- Ties a cupboard's two sides together under its top board, and holds that board down.
- Datum: the panel's front edge, which meets the back of the front frame's top rail, and the cupboard's centre line.
- The sides are 1,003 mm apart. Each has a housing 10.2 mm high and 9 mm deep; its lower edge is 18 mm below the top of the side.
- A back panel closes the case 389 mm behind the datum. An 18 mm rear rail stands under the last part of that depth.
- The top board lies flush on the sides. It has 3 mm pilots for 4.2 mm screws, 25 and 336 mm back, at 130 and 390 mm either side of centre.
- Between dry and damp months the two rows of pilots move up to 4.7 mm apart or together.
- Load: 40 kg, spread. Yearly need: 120.

This panel is glued at both ends, in front and over the rear rail, so it must not move with the seasons. That rules out solid boards, and I take 18 mm plywood, cut on the CNC router.

It fills the 1,003 x 389 mm between its neighbours. A tongue at each end, 8 mm long and 10 mm thick, is routed to thickness, so variation in the sheet does not spoil the fit. The tongue is flush with the lower face. This leaves about 8 mm of the side above the housing; a tongue at the upper face would need a housing that breaks out at the side's top.

The top board is fixed at the front through four round 4.5 mm holes. The rear four are slots of the same width, running front to back with 12 mm between end centres. Each screw can slide 6 mm either way, against the 4.7 mm needed.

The part in OpenSCAD (millimetres):

```openscad
// Sub-top. Ties the sides together and holds the top, which swells and shrinks along its slots.
// Origin at the middle of its underside, 194.5 behind the front edge; the front is toward -y

$fn = 96;

BOARD = 19;
PLY = 18;
THIN_PLY = 6;
TONGUE = 8;
HOUSED_T = 10;  // barefaced tongue of the plywood panels that are housed in the sides
LARGE_HOLE = 4.5;
WIDTH = 1040;
DEPTH = 420;
RAIL = 50;
SIDE_SET = 0.5;  // the face frame stands proud of the sides, so that no veneer has to be sanded flush
SIDE_X = (WIDTH - PLY) / 2 - SIDE_SET;
INNER_W = 2 * SIDE_X - PLY;
BACK_SET = 6;
BACK_Y = DEPTH - BACK_SET - THIN_PLY;
INNER_D = BACK_Y - BOARD;
INNER_Y = (BACK_Y + BOARD) / 2;
REAR_RAIL_Y = BACK_Y - PLY;
CASE_SCREW_X = [-390, -130, 130, 390];
FRONT_ROW_Y = BOARD + RAIL / 2;
REAR_ROW_Y = REAR_RAIL_Y - 35;
SLOT_PLAY = 12;
eps = 0.01;

// A plywood panel between the sides, lying on z = 0, with a tongue at each end flush with that face.
module housed(width) {
    linear_extrude(PLY)
        square([INNER_W, width], center = true);
    linear_extrude(HOUSED_T)
        square([INNER_W + 2 * TONGUE, width], center = true);
}

// A slot along y, in which a screw can move by play.
module slot(play, d) {
    hull()
        for (y = [-play / 2, play / 2])
            translate([0, y])
                circle(d = d);
}

module sub_top() {
    difference() {
        housed(INNER_D);
        translate([0, 0, -eps])
            linear_extrude(PLY + 2 * eps)
                for (x = CASE_SCREW_X) {
                    translate([x, FRONT_ROW_Y - INNER_Y])
                        circle(d = LARGE_HOLE);
                    translate([x, REAR_ROW_Y - INNER_Y])
                        slot(SLOT_PLAY, LARGE_HOLE);
                }
    }
}

sub_top();
```
